This is the foot on which a 370 g robot hand stands free on a laboratory bench. The hand's wrist ends in a flat round face 49 mm across, 19 mm above the bench. In that face are a central socket, 16.3 mm in diameter and 3 mm deep, and three M3 threads 6 mm deep on a 17 mm radius, at 30°, 150° and 270° from the x axis. A 3 mm supply lead, whose plug needs a 7 × 5.2 mm passage, comes down at x = −5, y = 18.6 from the wrist's axis and must leave at the rear (+y) without lifting the foot. The hand's centre of mass stays within 10 mm of the axis, and a push of 0.4 N at 212 mm height must not tip it. Keep the foot within 110 × 100 mm; 100 a year.

Tipping sets the foot. The push gives 0.4 × 212 = 85 N mm. With 81 mm of depth the nearest edge is 40.5 mm from the axis, so the hand's 3.6 N holds 3.6 × (40.5 − 10) = 110 N mm. The width is 97 mm.

It is printed in PLA on its flat foot, with a 4.5 mm rim. From there the body flares up to the 49 mm neck, with a rounded ridge to each corner.

A spigot 16 mm in diameter and 2.5 mm high centres the wrist, so the screws only clamp. They enter from below through 6.4 mm counterbores that leave 4 mm of plastic under the heads. An M3 × 10 screw then uses the full 6 mm of thread.

The plug passes a 7 × 5.2 mm slot down the neck. From its foot a channel 3.2 mm wide slopes to the rear and leaves under the rim 3.2 mm high, so the lead lies on the bench without lifting the foot.

The model, in build123d:

```python
"""Stand."""

import math
from functools import cache
from build123d import *

M3_CLEAR = 3.4
M3_BORE = 6.4
WRIST_Z = 28
NECK_Z = 19
NECK_D = 49
TAB_BACK = 16
SPIGOT_D, SPIGOT_H, STAND_SCREW_R, STAND_GRIP = 16, 2.5, 17, 4
LEAD_D, LEAD_SLOT = 3, (7, 5.2)  # the slot passes the lead's plug
LEAD_AT = (-5, TAB_BACK + LEAD_SLOT[1] / 2)
STAND_WIDE, STAND_SIDE, STAND_DEEP, STAND_CORNER, STAND_RIM = 97, 50, 81, 10, 4.5
STAND_FLARE = [(STAND_RIM, 1, 1), (6.5, 0.7, 0.9), (9, 0.38, 0.62), (12, 0.14, 0.3), (15.5, 0.03, 0.08), (NECK_Z, 0, 0)]  # z; share of the way from neck to rim in the hollows, and on the ridges
RIDGE_ANGLE, RIDGE_SPREAD = 27, 9  # a rounded ridge runs from the neck to each corner
LOW = (Align.CENTER, Align.CENTER, Align.MIN)


def even(rows, count, span):
    """Rows at even steps, on curves through the given ones that never overshoot. The first span numbers of a row are lengths."""
    steps = [max(abs(v - u) for u, v in zip(a[:span], b[:span])) for a, b in zip(rows, rows[1:])]
    rates = [[(v - u) / h for u, v in zip(a, b)] for a, b, h in zip(rows, rows[1:], steps)]
    slopes = [rates[0], *([2 * p * q / (p + q) if p * q > 0 else 0 for p, q in zip(a, b)] for a, b in zip(rates, rates[1:])), rates[-1]]
    out = []
    for i in range(count):
        s, k = i * sum(steps) / (count - 1), 0
        while k < len(steps) - 1 and s > steps[k]:
            s, k = s - steps[k], k + 1
        t, h = s / steps[k], steps[k]
        out.append([(1 + 2 * t) * (1 - t) ** 2 * a + t * (1 - t) ** 2 * h * p + t * t * (3 - 2 * t) * b + t * t * (t - 1) * h * q
                    for a, b, p, q in zip(rows[k], rows[k + 1], slopes[k], slopes[k + 1])])
    return out


def skinned(rings):
    """The smooth solid through rings of points."""
    return Solid.make_loft([Wire([Edge.make_spline([Vector(*p) for p in ring], periodic=True, parameters=list(range(len(ring) + 1)))]) for ring in rings])


def prism(points, half, plane=Plane.XZ, radius=0):
    """An outline on a plane, drawn out by half to both sides."""
    with BuildPart() as body:
        with BuildSketch(plane) as outline:
            Polygon(*points, align=None)
            if radius:
                fillet(outline.vertices(), radius)
        extrude(amount=half, both=True)
    return body.part


def stand_screws():
    return [(STAND_SCREW_R * math.cos(math.radians(a)), STAND_SCREW_R * math.sin(math.radians(a))) for a in (30, 150, 270)]


def lead_slot():
    with BuildPart() as slot:
        with BuildSketch():
            with Locations(LEAD_AT):
                RectangleRounded(*LEAD_SLOT, 1)
        extrude(amount=WRIST_Z)
    return slot.part


@cache
def make_stand():
    with BuildPart() as stand:
        with BuildSketch() as foot:
            with BuildLine():
                for way in (-1, 1):
                    x, y = way * STAND_WIDE / 2, way * STAND_SIDE / 2
                    Line((x, -y), (x, y))
                    ThreePointArc((x, y), (0, way * STAND_DEEP / 2), (-x, y))
            make_face()
            fillet(foot.vertices(), STAND_CORNER)
        extrude(amount=STAND_RIM)
        rim = foot.wire()
        inset = [(p := rim @ (k / 96)) - p.normalized() * 0.5 for k in range(96)]
        ridges = [math.exp(-((math.degrees(math.atan2(abs(p.Y), abs(p.X))) - RIDGE_ANGLE) / RIDGE_SPREAD) ** 2) for p in inset]
        flare = even([(z, *(share * STAND_WIDE / 4 for share in shares)) for z, *shares in STAND_FLARE], 12, 3)
        add(skinned([[(neck := p.normalized() * NECK_D / 2) + (p - neck) * (hollow + (crest - hollow) * ridge) / (STAND_WIDE / 4) + Vector(0, 0, z)
                      for p, ridge in zip(inset, ridges)] for z, hollow, crest in flare]))
        with Locations((0, 0, NECK_Z)):
            Cylinder(SPIGOT_D / 2, SPIGOT_H - 0.5, align=LOW)
        with Locations((0, 0, NECK_Z + SPIGOT_H - 0.5)):
            Cone(SPIGOT_D / 2, SPIGOT_D / 2 - 0.5, 0.5, align=LOW)
        with Locations(*[Plane((x, y, 0), z_dir=(0, 0, -1)) for x, y in stand_screws()]):
            CounterBoreHole(M3_CLEAR / 2, M3_BORE / 2, NECK_Z - STAND_GRIP, 30)
        # The supply lead's way: down the neck and out under the rear rim
        x, y = LEAD_AT
        add(lead_slot(), mode=Mode.SUBTRACT)
        add(prism([(y, -1), (y, 12), (y + 5, 8.5), (y + 11, LEAD_D + 0.2), (60, LEAD_D + 0.2), (60, -1)], LEAD_D / 2 + 0.1, Plane.YZ.offset(x)), mode=Mode.SUBTRACT)
    return stand.part


result = make_stand()
```
